Three tube ends in a generator's exhaust line need a bolted flange: one meets a bellows, and the other two meet each other.

From the tube's axis, the bellows' own flange is 136 mm in diameter and 8 mm thick, with four M8 bolts on a 112 mm circle. The gaskets are 1.5 mm thick, 136 mm outside and 76 mm inside. The bolts are 30 mm long, with heads and nuts 18 mm across their flanges. The tubes are stainless, 76 mm outside, and will be welded in, ending 2 mm short of the joint face.

Exhaust leaves the engine at about 635 °C. Back pressure of up to 8.5 kPa parts the joint with only 39 N; heating and cooling are the real duty. We need 1,800 a year.

One flat ring serves all three places. It has no front or back, so it cannot be fitted the wrong way round.

The material is stainless 304, which stands the heat, welds to the tubes and grows with them. The ring is laser cut from 8 mm plate and needs no machining.

The outside is 136 mm, matching bellows and gasket. The bore of 76.2 mm lets the tube slide in. Four 9 mm holes on the 112 mm circle take the M8 bolts. A bolt head leaves 9 mm to the tube's wall, where the weld runs.

Two 8 mm flanges and a gasket make a grip of 17.5 mm, so 12.5 mm of each bolt is left for its nut.

The part in build123d (millimetres):

```python
"""Exhaust flange."""

import math
from build123d import *

EXHAUST_D = 76
EXHAUST_FLANGE_D = 136
EXHAUST_FLANGE_T = 8
EXHAUST_CIRCLE = 112
CLEAR = {4: 4.5, 4.8: 5.1, 5: 5.5, 6: 6.6, 8: 9, 10: 11, 12: 13.5}  # clearance hole for each fastener size
CUT = Mode.SUBTRACT
WAYS = {"x": Vector(1, 0, 0), "y": Vector(0, 1, 0), "z": Vector(0, 0, 1)}


def polar(radius, angle):
    return (radius * math.cos(math.radians(angle)), radius * math.sin(math.radians(angle)))


def around(circle, count, start=0, at=(0, 0)):
    return [(at[0] + u, at[1] + v) for u, v in (polar(circle / 2, start + 360 * k / count) for k in range(count))]


def circles(centres, d, bore=0):
    with BuildSketch() as sketch:
        with Locations(*centres):
            Circle(d / 2)
            if bore:
                Circle(bore / 2, mode=CUT)
    return sketch.sketch


def prism(sketch, axis, span, mode=Mode.ADD):
    plane, way = ({"x": Plane.YZ, "y": Plane.XZ, "z": Plane.XY}[axis], WAYS[axis]) if isinstance(axis, str) else (axis, axis.z_dir)
    extrude(sketch.moved(Pos(way * min(span)) * plane.location), amount=max(span) - min(span), dir=way, mode=mode)


def barrel(axis, span, d, *centres, bore=0, mode=Mode.ADD):
    prism(circles(centres or [(0, 0)], d, bore), axis, span, mode)


def bores(axis, span, d, *centres):
    barrel(axis, span, d, *centres, mode=CUT)


with BuildPart() as part:
    barrel("z", (0, EXHAUST_FLANGE_T), EXHAUST_FLANGE_D, bore=EXHAUST_D + 0.2)
    bores("z", (0, EXHAUST_FLANGE_T), CLEAR[8], *around(EXHAUST_CIRCLE, 4, 45))

result = part.part
```
